The front camera of a drone hangs between two identical side pieces, 120 a year. Please design one. Datum: the axis of a 16 mm cross tube that passes straight through the piece's plane. The camera's mount floats on rubber, so stay at least 2 mm clear of the tube.

Above, a 2 mm plate meets the piece edge-on, its mid-plane 26 mm over the axis. It brings a 7 mm long tab, centred 12 mm behind the axis, and an M3 screw 2 mm in front of it.

Below, the camera pivots on an M3 screw 8 mm behind the axis and 44 mm under it. A second M3 screw in the camera, 9 mm from the pivot, clamps the tilt. With the camera level it stands 60° above the rearward horizontal. From there the camera must tilt to straight down, which carries the screw 90° up and forward, and stop at both ends. The camera weighs 47 g and is set by hand.

The load is tiny: 47 g at 3 g is 1.4 N for the pair. What matters is getting round the tube and holding the tilt.

I rout the cheek from 2 mm phenolic laminate in the shape of a C. It drops from the upper plate in front of the tube as a strip 9 mm wide, then runs back beneath it to the pivot. The strip passes the tube with 3 mm to spare. It could not go straight down, since the tube is in the way.

At the top, a slot for the tab and one 3.2 mm hole make the joint. At the pivot there is a 3.1 mm hole, and round it an arc slot of the same width at 9 mm radius. The slot spans exactly 90°, so its ends are the tilt stops and no other piece is needed. Between hole and slot 5.9 mm of laminate remains for the washers to press on.

The part in OpenSCAD (millimetres):

```openscad
// Cheek, drawn flat: x runs rearward and y up, and the cross tube's axis lies at x = -243, y = 257. It hangs from the upper plate, passes in front of the tube and carries the camera's pivot.

$fn = 96;

PLATE = 2;
M3_CLEAR = 3.2;
TAB_PLAY = 0.2;
ARM_Z = 257;
CROSS_Y = 243;
CLAMP_H = 24;
UPPER_Z = ARM_Z + CLAMP_H / 2;
TOP_Z = UPPER_Z + PLATE;
DAMPER_H = 11;
CHEEK_TAB = 14;
CHEEK_SCREW = -2;
YOKE_Z = TOP_Z + DAMPER_H;
CAMERA_Y = 8 - CROSS_Y;
CAMERA_Z = ARM_Z - 44;
TILT_R = 9;
TILT_LEAN = 30;
eps = 0.01;

module rounded(points, radius) {
    offset(r = -radius) offset(delta = radius)
        offset(r = radius) offset(delta = -radius)
            polygon(points);
}

module hole(at, d) {
    translate(at) circle(d = d);
}

module tab_slot(at, length, thickness = PLATE) {
    translate(at) hull()
        for (x = [-length / 2, length / 2])
            translate([x, 0]) circle(d = thickness + TAB_PLAY);
}

function arc(r, from, to, steps = 48) =
    [for (i = [0 : steps]) let (a = from + (to - from) * i / steps) r * [cos(a), sin(a)]];

module arc_slot(r, from, to, width) {
    polygon(concat(arc(r + width / 2, from, to), arc(r - width / 2, to, from)));
    for (a = [from, to])
        rotate(a) translate([r, 0]) circle(d = width);
}

level = YOKE_Z + PLATE / 2;
outline = [[20, 30.5], [-10, 30.5], [-11, 23], [-20, 15], [-20, -18], [12, -64], [21, -61], [20, -33], [8, -19], [-11, -12], [-11, 11], [0, 21], [20, 21]];  // from the tube's axis

module cheek() {
    difference() {
        linear_extrude(PLATE)
            translate([-CROSS_Y, ARM_Z]) rounded(outline, 2);
        translate([0, 0, -eps]) linear_extrude(PLATE + 2 * eps) {
            tab_slot([CHEEK_TAB - 2 - CROSS_Y, level], 7);
            hole([CHEEK_SCREW - CROSS_Y, level], M3_CLEAR);
            hole([CAMERA_Y, CAMERA_Z], 3.1);
            translate([CAMERA_Y, CAMERA_Z])
                arc_slot(TILT_R, 90 - TILT_LEAN, 180 - TILT_LEAN, 3.1);
        }
    }
}

cheek();
```
